This cover closes the low front of a mobile robot, below and around a scanning lidar, and continues a body outline of 584 x 440 mm with 112 mm corners. From the axle's middle and the floor, it runs from a side panel's seam 92 mm ahead to the nose, between 63 and 158 up, and from the right flank to 156 left of centre, where a corner piece is bonded on; M4 threads wait in a steel band 6 inside the outline, at ±79 on the nose and 104 ahead on the right flank, where a 3 mm plate covers the band, all 79 up. The lidar, 66 mm square and 238 ahead, needs a free view over 240 degrees above 150 up and is sealed by 10 mm foam on its front and sides, with a steel wall 106 mm wide standing 4.5 mm behind it, and the cover must slide on from the front past the lidar; a bumper takes collisions, and 20 are made a year.

The shape mixes round corners, a flat slot floor and a cut-out for the lidar. At 20 a year no mould pays for that, so I sinter it in PA12 with 3 mm walls and paint it. Powder carries the overhanging floor while it prints.

The slot floor lies at 150 mm. Behind it a V-shaped back rises 8 mm to the upper seam and slants away to both sides, which leaves the 240 degree view free.

A notch with 7 mm round the lidar squeezes the 10 mm foam. It runs out through the slot's back, where the lip is cut away 104 mm wide, so the cover passes the lidar as it slides on. This mouth also takes 9 mm of the floor, and the lidar's foam doesn't fill it. Alone, that foam would leave a hole of about 12 x 19 mm on each side of the lidar's back, with a 4.5 mm slit behind it, and dust and water would get in. So I ask the lidar's designer for a second piece of foam, stuck to the steel wall. It is 108 mm wide and reaches 14 mm forward, so the mouth squeezes it by 2 mm at each end and 1.5 mm in front. It is cut out round the lidar and its foam, but is 6 mm thick behind the lidar, which squeezes it to 4.5. It lies from 144 to 152 up, above the lidar's sockets and across the floor's 3 mm edge. Its front corners are cut off by 2 mm, so the cover slides over it.

On the nose, two 16 mm pads bridge the 3 mm between wall and band, so tightening the screws doesn't pull the wall in. On the flank the wall lies directly on the plate.

At the bonded end an inner rib, 8 mm wide and 52 mm high, thickens the outer wall's joint to at least 9 mm. Below the rib, and across about 128 mm of slot floor, the joint stays about 3 mm thick.

CAD program (CadQuery, mm):

```python
"""Chin shell."""

import math
import cadquery as cq

SIDES = (1, -1)  # left, right; or front, rear
CLEAR = {3: 3.4, 4: 4.5, 5: 5.5, 6: 6.6, 8: 9, 10: 10.5}  # clearance holes, ISO 273
BODY_L, BODY_W, BODY_R = 584, 440, 112
BODY_LOW, BODY_TOP = 63, 376
WALL, SEAM_GAP = 3, 0.6
SEAM_X = 92  # upright seams beside the side panels
SPLIT_Y = 156  # the front shells are too wide for the printer and are bonded here
SPLIT_RIB, SPLIT_RIB_W, SPLIT_RIB_LOW = 9, 8, 96
SLOT_LOW, SLOT_TOP, SLOT_EDGE, SLOT_LIP = 150, 218, 5, 8
SLOT_SIDE_X, SLOT_BACK_X, SLOT_BACK_Y = 105, 204, 55
SCREW_X = 104
END_SCREW_Y = 79
SCREW_LOW = 79
BAND_INSET = 2 * WALL
LIDAR_X = 238
LIDAR_BASE = 66
LIDAR_CORNER = 5
LIDAR_GAP = 7


def plan(inset, low, top):
    """The body's outline from above, moved in by inset and raised between two heights."""
    return (
        cq.Workplane("XY", origin=(0, 0, low))
        .rect(BODY_L - 2 * inset, BODY_W - 2 * inset)
        .extrude(top - low)
        .edges("|Z")
        .fillet(BODY_R - inset)
    )


def zone(x=(-400, 400), y=(-400, 400), z=(0, 1400)):
    """A box between limits, to cut a piece from a larger body."""
    return cq.Workplane("XY", origin=(x[0], y[0], z[0])).box(x[1] - x[0], y[1] - y[0], z[1] - z[0], centered=False)


def slot_room(grow):
    """The lidar's slot, with a V-shaped back that frees a fan of 240 degrees."""
    slant = (SLOT_BACK_X - SLOT_SIDE_X) / (BODY_W / 2 - SLOT_BACK_Y)
    shift, beyond = grow * math.hypot(1, slant), 10
    half = [
        (SLOT_BACK_X - grow, SLOT_BACK_Y - (shift - grow) / slant),
        (SLOT_SIDE_X - shift - beyond * slant, BODY_W / 2 + beyond),
        (BODY_L, BODY_W / 2 + beyond),
    ]
    return (
        cq.Workplane("XY", origin=(0, 0, SLOT_LOW - grow))
        .polyline(half[::-1] + [(x, -y) for x, y in half])
        .close()
        .extrude(BODY_TOP - SLOT_LOW)
    )


def on_slot_mouth(edge):
    """Whether an edge lies where the slot's floor or sides meet the body's outside."""
    c = edge.Center()
    outside = c.x > SLOT_BACK_X + 1 or abs(c.y) > BODY_W / 2 - 1
    return outside and (abs(c.z - SLOT_LOW) < 0.01 or abs(c.x - SLOT_SIDE_X) < 1)


def casing():
    """The thin-walled body up to the top of the slot, open below."""
    outer = plan(0, BODY_LOW, SLOT_TOP).cut(slot_room(0))
    outer = outer.edges().filter(on_slot_mouth).fillet(SLOT_EDGE)
    inner = plan(WALL, BODY_LOW - WALL, SLOT_TOP).cut(slot_room(WALL))
    return outer.cut(inner)


def split_rib(x, y, z):
    """A flange inside the wall, on which two prints are bonded."""
    ring = plan(WALL / 2, *z).cut(plan(SPLIT_RIB, *z))
    return ring.intersect(zone(x, (y - SPLIT_RIB_W, y + SPLIT_RIB_W)))


def lidar_notch():
    half = LIDAR_BASE / 2 + LIDAR_GAP
    notch = (
        zone((SLOT_BACK_X - 8, LIDAR_X + half), (-half, half), (SLOT_LOW - 10, SLOT_TOP - 4))
        .edges("|Z and >X")
        .fillet(LIDAR_CORNER + LIDAR_GAP)
    )
    mouth = zone((SLOT_BACK_X - 8, SLOT_BACK_X + 9), (3 - SLOT_BACK_Y, SLOT_BACK_Y - 3), (SLOT_LOW - 10, SLOT_LOW + SLOT_LIP))  # filled by foam on the steel wall
    return notch.union(mouth)


# Pads that bear on the frame's band at the two low screws of an end
spots = [(s * END_SCREW_Y, SCREW_LOW) for s in SIDES]
band = cq.Workplane("YZ", origin=(BODY_L / 2 - BAND_INSET, 0, 0)).pushPoints(spots)
pads = band.circle(16 / 2).extrude(BAND_INSET - 1)
pad_holes = band.circle(CLEAR[4] / 2).extrude(BAND_INSET)

flank_hole = cq.Workplane("XZ", origin=(SCREW_X, -BODY_W / 2, SCREW_LOW)).circle(CLEAR[4] / 2).extrude(-WALL)

result = (
    casing()
    .intersect(zone((SEAM_X + SEAM_GAP / 2, 400), z=(0, SLOT_LOW + SLOT_LIP)))
    .union(split_rib((0, 400), SPLIT_Y, (SPLIT_RIB_LOW, SLOT_LOW - 2)))
    .union(pads)
    .cut(pad_holes)
    .cut(lidar_notch())
    .cut(flank_hole)
    .intersect(zone(y=(-400, SPLIT_Y)))
)
```
